To keep a drum from bouncing off its trolley, this piece hooks over the drum's rear rim and holds it down against 250 N; it is fixed for good on top of a 30 mm square steel collar that slides on a 25 mm upright tube with 0.5 mm of play all round. Measured forward from the collar's axis, the outside of the rim lies anywhere from 18 to 54 mm, depending on the drum, and the rim is up to 10 mm thick with the lid at least 20 mm below its top. Production is 3,000 a year, for damp, oily workshops.

The inside of the furthest rim is 64 mm from the axis, so the lip's rear face is put at 70 mm, which leaves 6 mm for drums that lean or stand off. The lip reaches 15 mm below the top's underside, clear of the lid.

It is 4 mm S235, laser-cut with one square bend of 4 mm inside radius. The worst load acts near the bend, 51 mm ahead of the collar's face: 250 × 51 = 12.8 N m. The top is therefore widened from 18 mm at the lip to 36 mm at the collar, where 96 mm³ gives 133 MPa, against a yield of 235 MPa.

The rear end is a fork that sits on the collar's front half and is welded there. Its 13.5 mm radius stays clear of the tube even when the collar is clamped to one side. The lip's lower corners are rounded at 5 mm, so it drops inside the rim without catching. It is zinc plated after welding.

CAD program (OpenSCAD, mm):

```openscad
// Claw, drawn upside down: the lip points up, forward is +y, and the collar's axis stands at y = -66.

$fn = 96;

CORNER_R = 5;
SLEEVE = 30;
CLAW_W = 36;
LIP_W = 18;
CLAW_T = 4;
CLAW_DROP = 19;
CLAW_REACH = 74;  // from the collar's axis to the lip's front face; long enough for the furthest rim, even if 12 thick
FORK_R = 13.5;    // the claw's seat on the collar, clear of the tube
FORK_BACK = 7;
eps = 0.01;

// Section of a square bend in sheet that starts at the origin and turns up.
// Its root reaches back by eps, into the sheet that it continues.
module fold(thick, height) {
    step = 90 / 24;
    polygon(concat(
        [[-eps, 0]],
        [for (i = [0:24]) let (a = -90 + i * step)
            [2 * thick * cos(a), 2 * thick * (1 + sin(a))]],
        [[2 * thick, height], [thick, height]],
        [for (i = [0:24]) let (a = -i * step)
            [thick * cos(a), thick * (2 + sin(a))]],
        [[-eps, thick]]
    ));
}

// Front view of the lip, with its top corners rounded.
module lip_outline() {
    hull() {
        translate([-LIP_W / 2, -eps])
            square([LIP_W, CLAW_T]);
        for (side = [-1, 1])
            translate([side * (LIP_W / 2 - CORNER_R), CLAW_DROP - CORNER_R])
                circle(r = CORNER_R);
    }
}

module lip() {
    intersection() {
        rotate([90, 0, 90])
            linear_extrude(height = LIP_W + 2, center = true)
                fold(CLAW_T, CLAW_DROP + eps);
        rotate([90, 0, 0])
            linear_extrude(height = 4 * CLAW_T + 2, center = true)
                lip_outline();
    }
}

// The claw's top, widening from its bend back to the collar.
module claw_fork() {
    reach = CLAW_REACH - 2 * CLAW_T;
    root = SLEEVE / 2 - reach;
    end = FORK_BACK - reach;
    linear_extrude(height = CLAW_T)
        difference() {
            polygon([
                [LIP_W / 2, 0], [-LIP_W / 2, 0], [-CLAW_W / 2, root],
                [-CLAW_W / 2, end], [CLAW_W / 2, end], [CLAW_W / 2, root]
            ]);
            translate([0, -reach])
                circle(r = FORK_R);
        }
}

module claw() {
    union() {
        lip();
        claw_fork();
    }
}

claw();
```
